An opening in the side cover of a field robot gives access to a motor controller box, which is sealed itself. This part closes the opening against spray and mud. The datum is the opening's centre.

- Cover an opening 560 mm long and 290 mm high, with 15 mm corner radii, from outside.
- Fasten to four M5 nuts already in the cover, 298 mm to either side and 90 mm above and below the centre.
- Stay below the cover's upper fold, which begins 162 mm above the centre.
- Come off with one hand and a hexagon key, and survive being dropped in a field.
- Carry no load but its own weight and vibration.
- 2 are needed a year.

The box behind has its own seal, so a flat lapping plate is enough; I add no hinge and no gasket. It is laser cut from 2 mm aluminium 5052, 636 × 304 mm, and weighs 636 × 304 × 2 × 2.7 × 10⁻⁶ = 1.0 kg. That is light enough for one hand.

It laps the opening by 38 mm at each end, where the nuts are, and the screws sit 20 mm from its edge. Above and below, the lap is 7 mm. The upper edge therefore stays 10 mm clear of the cover's fold and lies flat.

The four holes are 5.5 mm, which gives the M5 screws some play against the nuts' positions. Corners of 22 mm radius replace points that would bend or cut a hand when the plate is dropped. Between the end screws the long edges are free, so rattling is to be checked on rough ground.

The part in CadQuery (millimetres):

```python
"""Cover door."""

import cadquery as cq

BOTH = (-1, 1)

CLEAR = {3: 3.4, 4: 4.5, 5: 5.5, 6: 6.6, 8: 9, 10: 11, 12: 13.5}  # clearance holes by thread
SKIN = 2
DOOR_L = 636
DOOR_H = 304
DOOR_SCREWS = [(a * 298, b * 90) for a in BOTH for b in BOTH]

result = (
    cq.Workplane("XY")
    .box(DOOR_L, DOOR_H, SKIN, centered=(True, True, False))
    .edges("|Z")
    .fillet(22)
    .faces(">Z")
    .workplane(origin=(0, 0, SKIN))
    .pushPoints(DOOR_SCREWS)
    .hole(CLEAR[5])
)
```
